Three gears in a toy's camera lift each need a fixed pin to turn on. All three pins are the same part, so that makes 300,000 a year.

The plastic case has two halves, with inner walls 12 mm apart. Each wall has a blind seat 1.5 mm deep for the pin. The left seat is 1.48 mm wide and must grip it. The right one is 1.66 mm and only steadies it when that half is closed over the pins by hand. The gears are acetal and nylon with bores of 1.65 mm, greased, and turn at a few hundred rpm at most. The worst tooth force is 4 N, anywhere between the walls.

With 15 mm from one seat's floor to the other's, I make the pin 14.7 mm long, so that the case closes on its joint and not on the pins. The seats and bores settle the diameter at 1.5 mm.

Strength is no worry. With 4 N in the middle of the 12 mm span, the bending stress is (4 x 12 / 4) / 0.33 = 36 MPa, low even for soft steel. So I use plain cold-heading wire, C10C, cut and pointed at both ends in one blow, and nickel plated.

The points are 0.15 mm chamfers. They start the pin in its tight seat and help the second half find all three ends. The last 1.35 mm or so at the left end is knurled, since a smooth pin in so short a plastic seat could work loose. The rest stays smooth for the gears.

The part in FreeCAD (millimetres):

```python
"""Lift gear pin. Drawn smooth; the knurl, where the case's left half grips it, is not modelled."""

import FreeCAD as App
import Part
from FreeCAD import Vector

GEAR_PIN = 1.5
GEAR_PIN_CHAMFER = 0.15
SEAT_PLAY = 0.3
LIFT_PIN_SEAT = 7.5
LIFT_PIN_LENGTH = 2 * LIFT_PIN_SEAT - SEAT_PLAY
d = GEAR_PIN
length = LIFT_PIN_LENGTH
point = GEAR_PIN_CHAMFER

pin = Part.makeCylinder(d / 2, length)
pin = pin.makeChamfer(point, [e for e in pin.Edges if isinstance(e.Curve, Part.Circle)])

result = pin
Part.show(result)
```
